The vertical cylinder of a sprue picker has an air port at each end, but its supply tubes may only arrive at the top, clear of the mould. A rigid pipe beside the cylinder takes air down to the lower port.

Heights are from the underside of the guide block's lug.
- The lug has a 20 mm bore with a pinch screw, from 0 to 28.
- The carriage's halves clamp the pipe in 20 mm seats between 140 and 382.
- The cylinder's upper port is at 951. The pipe's upper fitting should sit 50 to 100 mm below it, so that both tubes join one bundle.
- Both end fittings have M16×1.5 male threads.
- Pressure is up to 0.8 MPa. The pipe rides on a moving carriage, so mass counts.

Yearly need: 300.

The clamps ask for 20 mm outside, and the fittings for M16×1.5 inside. A 3 mm wall answers both: its 14 mm bore is just under the thread's 14.5 mm core, so each end is tapped directly, with no sleeve or weld. That leaves 2 mm of metal outside the thread.

Pressure hardly matters. At 0.8 MPa the hoop stress in the plain wall is 0.8 × 14/6 = 1.9 MPa.

The pipe is 880 mm long. Its lower end stands 1 mm below the lug, and its upper end comes 72 mm below the cylinder's port.

Drawn 6061 tube is light and already round enough for the clamps, so the work is only sawing, drilling out the ends and tapping, 12 mm of full thread at each end. The price of the wide bore is about 135 cm³ of air to fill on each upward stroke.

CAD program (build123d, mm):

```python
"""Air pipe. Its lower end is at z = 0, which is 1 mm below the underside of the lug."""

from dataclasses import dataclass
from build123d import *

UP = (0, 0, 1)
DOWN = (0, 0, -1)
ON_BASE = (Align.CENTER, Align.CENTER, Align.MIN)
LEAD_IN = 0.5
PITCH = {3: 0.5, 4: 0.7, 5: 0.8, 6: 1, 8: 1.25, 10: 1.5, 12: 1.75, 16: 2}
PIPE_D, PIPE_WALL, PIPE_L = 20, 3, 880


def pointing(at, way, x_dir=None):
    return Plane(origin=at, z_dir=way, x_dir=x_dir).location


@dataclass(frozen=True)
class Bore:
    """A drilled, reamed or tapped hole. sink: the diameter and depth of its counterbore."""
    at: tuple
    into: tuple
    d: float
    depth: float
    kind: str = "drill"
    through: bool = False
    sink: tuple = (0, 0)
    pitch: float = 0

    @property
    def core(self):
        return round(self.d - self.pitch, 1)

    @property
    def drilled(self):
        return self.depth + (0 if self.through else 3 * self.pitch)

    @property
    def seat(self):
        """Where the head of its screw bears."""
        return pointing(Vector(self.at) + Vector(self.into) * self.sink[1], -Vector(self.into))


def tapped(size, at, into, depth, through=False, pitch=None, sink=(0, 0)):
    return Bore(at, into, size, depth, "tap", through, sink, pitch or PITCH[size])


def rod(d, at, way, length, mode=Mode.ADD):
    with Locations(pointing(at, way)):
        Cylinder(d / 2, length, align=ON_BASE, mode=mode)


def spin(profile, place=Location(), mode=Mode.ADD):
    """Revolves (radius, z) points about the z of that place."""
    with BuildSketch(Plane.XZ) as section:
        Polygon(*profile, align=None)
    revolve(place * section.sketch, Axis(place.position, Plane(place).z_dir), mode=mode)


def cut_holes(holes):
    for hole in holes:
        if hole.sink[1]:
            rod(hole.sink[0], hole.at, hole.into, hole.sink[1], Mode.SUBTRACT)
        rod(hole.d, hole.at, hole.into, hole.depth, Mode.SUBTRACT)
        if hole.drilled > hole.depth:
            rod(hole.core, hole.at, hole.into, hole.drilled, Mode.SUBTRACT)
        if hole.kind == "ream":
            spin([(0, 0), (hole.d / 2 + LEAD_IN, 0), (hole.d / 2, LEAD_IN), (0, LEAD_IN)], pointing(hole.at, hole.into), Mode.SUBTRACT)


PIPE_TAPS = [tapped(16, (0, 0, z), way, 12, pitch=1.5) for z, way in ((0, UP), (PIPE_L, DOWN))]

with BuildPart() as part:
    with BuildSketch():
        Circle(PIPE_D / 2)
        Circle(PIPE_D / 2 - PIPE_WALL, mode=Mode.SUBTRACT)
    extrude(amount=PIPE_L)
    cut_holes(PIPE_TAPS)

result = part.part
```
